- Job: an inner wall of a bag-squeezing ventilator. It carries two arm pivots and guides the sliding motor. Datum: middle of the width y = 0, table z = 0.
- Side walls: 4 mm thick, inner faces at y ±68.5, with windows 4.3 x 20.45 mm rising from z 48 and z 98.
- Pivots: 7.92 mm sleeves at y ±30, z 109. The near one (y -30) bears about 430 N, shared with a twin wall.
- Motor shoe, centred on z 45: 4 mm thick, 54 x 36 mm with round ends, and a 28 mm high tail with a square end at y +50. It slides 11.5 mm each way and must stop there.
- Shelf: lies at z 141, with notches 30.3 mm wide at y ±37.
- Outside the near wall, a 2 mm latch plate hangs on this part, and a 4.3 mm spring stands on it.
- Finger ring, on the motor's slider outside the near wall: a 26 mm hole centred on z 45, whose inner edge comes in as far as y -75.5. At least 22 mm of it must stay open.
- Roof bar: 4 mm thick and 12.7 mm high, lies across this part's motor side above the slider and keeps both down. An M2 screw holds it at y 30, z 70.5.
- Motor leads, with their plug already on, pass at y 52, z 17.
- Yearly need: 100, with no money for tooling.

Everything here is a hole or an edge in one plane, so one laser-cut sheet of 4 mm acrylic holds all positions to each other. Only one small M2 hole is drilled and tapped.

The pivot holes are 8.2 mm. Half of 430 N on 7.92 x 4 mm is 7 MPa, which acrylic bears.

The shoe's window is the shoe's own outline, drawn out by the travel. The round end stops it one way and the square tail the other, so no separate stops are needed. The shoe has 0.4 mm of play in height.

Four ears, three of them half-round, hook into the side walls. The lower near ear is longer in its gap, to take wall and latch together, but stands out only 4.5 mm beyond them; a small seat in its top centres the spring. Two 30 mm tabs on the upper edge locate the shelf. The 9 mm lead hole is open below through a 4 mm slot, so the leads slip in with their plug on.

CAD program (build123d, mm):

```python
"""Rear cross plate, drawn flat: x is the brief's y, y is its height z above the table, and the sheet's thickness runs along z toward the motor."""

from build123d import *

SHEET = 4  # set to the sheet as measured: all slots follow
PLAY = 0.15  # on each side of a tab in its slot
WIDTH = 145
SIDE_Y = WIDTH / 2 - SHEET  # inner face of a side plate
PLATE_Y = SIDE_Y - PLAY  # half width of all that stands between the side plates
SHELF_TOP = 145
ARCH = 10
EAR_R, EAR_OUT, LEAD_IN = 10, 12, 1  # half-round hook ears; the side plates slide up by EAR_R to lock
LOW_EAR_Z = 48
CROSS_EAR_Z = 98
TAB_Y, TAB_W = 37, 30
LEAD_HOLE_Y, LEAD_HOLE_Z, LEAD_HOLE_D = 52, 17, 9  # open below, so that the motor leads go in with their plug on
MODULE = 5
TEETH = 12
PIVOT_Y, PIVOT_Z = MODULE * TEETH / 2, 109
BUSH_BORE = 8
SLEEVE_HOLE_D = BUSH_BORE + 0.2
MOTOR_Z = 45
SLIDER_H = 38
NOTCHES = 5
NOTCH_PITCH = 5.5
TRAVEL = NOTCH_PITCH * (NOTCHES - 1) / 2  # each way from the middle notch
SLIDE = TRAVEL + 0.5  # the stops lie beyond the end notches, so that the latch always drops in
SHOE_L = 54
SHOE_H = 36
SHOE_PLAY = 0.4
OUTRIGGER_H = 28
OUTRIGGER_L = 50
LATCH_T = 2
LATCH_EAR_OUT = 4.5  # shorter than the other ears, so that 22 mm of the finger ring always stay open
LATCH_Y = -(WIDTH / 2 + PLAY + LATCH_T / 2)  # middle plane
SPRING_D = 4.3
SPRING_FITTED = 19
SPRING_SEAT = 2
GUIDE_HEAD = 1
SEAT_Z = LOW_EAR_Z + EAR_R - SPRING_SEAT
SPRING_Z = SEAT_Z + GUIDE_HEAD
SLOT_TOP = SPRING_Z + SPRING_FITTED + 1
ROOF_H = SLOT_TOP - MOTOR_Z - SLIDER_H / 2 - 2 * PLAY
ROOF_SCREW = (30, SLOT_TOP - PLAY - ROOF_H / 2)


def outline(*corners):
    """A polygon; a corner with a third number is rounded by that radius."""
    with BuildSketch() as sketch:
        with BuildLine():
            Polyline(*[c[:2] for c in corners], close=True)
        make_face()
        for x, y, r in (c for c in corners if len(c) == 3):
            fillet(sketch.vertices().sort_by_distance((x, y, 0))[0], r)
    return sketch.sketch


def symmetric(*corners):
    """The outline whose right half is given."""
    return outline(*corners, *[(-c[0], *c[1:]) for c in reversed(corners)])


def hook_ear(gap=SHEET + 2 * PLAY, out=EAR_OUT):
    """A half-round ear on a neck of half its height; the mating plate goes into the gap under the neck."""
    with BuildSketch() as sketch:
        with BuildLine():
            centre = gap + out - EAR_R
            Polyline((centre, EAR_R), (0, EAR_R), (0, 0), (gap, 0), (gap, LEAD_IN - EAR_R), (gap + LEAD_IN, -EAR_R), (centre, -EAR_R))
            ThreePointArc((centre, -EAR_R), (centre + EAR_R, 0), (centre, EAR_R))
        make_face()
    return sketch.sketch


def ears(*heights):
    """Hook ears on both edges of a plate that stands between the side plates."""
    with BuildSketch() as sketch:
        with Locations(*[(PLATE_Y, z) for z in heights]):
            add(hook_ear())
        mirror(about=Plane.YZ)
    return sketch.sketch


def outrigger_outline(longer=0, wider=0):
    """Round about the motor's axis, square at the far end; with `longer` at each end and `wider` on each side."""
    half, centre, end = OUTRIGGER_H / 2 + wider, wider - longer, OUTRIGGER_L + longer
    with BuildSketch() as sketch:
        add(outline((centre, -half), (end, -half, 2), (end, half, 2), (centre, half)))
        with Locations((centre, 0)):
            Circle(half)
    return sketch.sketch


def cross_plate_blank():
    """What both cross plates have: ears, shelf tabs, pivot holes and the way for the motor leads."""
    top = SHELF_TOP - SHEET
    with BuildSketch() as sketch:
        add(symmetric((PLATE_Y, ARCH), (PLATE_Y, top)))
        add(ears(LOW_EAR_Z, CROSS_EAR_Z))
        with Locations((TAB_Y, top + SHEET / 2), (-TAB_Y, top + SHEET / 2)):
            Rectangle(TAB_W, SHEET)
        with Locations((PIVOT_Y, PIVOT_Z), (-PIVOT_Y, PIVOT_Z)):
            Circle(SLEEVE_HOLE_D / 2, mode=Mode.SUBTRACT)
        with Locations((LEAD_HOLE_Y, LEAD_HOLE_Z)):
            Circle(LEAD_HOLE_D / 2, mode=Mode.SUBTRACT)
            Rectangle(SHEET, LEAD_HOLE_Z, align=(Align.CENTER, Align.MAX), mode=Mode.SUBTRACT)
    return sketch.sketch


gap = SHEET + LATCH_T + 3 * PLAY
tip = gap + LATCH_EAR_OUT
latch_ear = outline((0, EAR_R), (0, 0), (-gap, 0), (-gap, LEAD_IN - EAR_R), (-gap - LEAD_IN, -EAR_R), (-tip, -EAR_R, 3), (-tip, EAR_R, 2))
with BuildPart() as part:
    with BuildSketch():
        add(cross_plate_blank())
        with Locations((0, MOTOR_Z)):  # the shoe's round end and its square end are the stops
            add(outrigger_outline(SLIDE, SHOE_PLAY), mode=Mode.SUBTRACT)
        with Locations((SHOE_PLAY, MOTOR_Z)):
            SlotOverall(SHOE_L + 2 * (SLIDE + SHOE_PLAY), SHOE_H + SHOE_PLAY, mode=Mode.SUBTRACT)
        # the near lower ear also holds the latch, and seats its spring
        with Locations((-PLATE_Y - EAR_R * 2, LOW_EAR_Z)):
            Rectangle(EAR_R * 4, EAR_R * 3, mode=Mode.SUBTRACT)
        with Locations((-PLATE_Y, LOW_EAR_Z)):
            add(latch_ear)
        with Locations((LATCH_Y, SEAT_Z + SPRING_SEAT)):
            Rectangle(SPRING_D + 2 * PLAY, 2 * SPRING_SEAT, mode=Mode.SUBTRACT)
    extrude(amount=SHEET)
    with Locations((*ROOF_SCREW, SHEET)):
        Hole(2 / 2)  # M2 for the roof bar

result = part.part
```
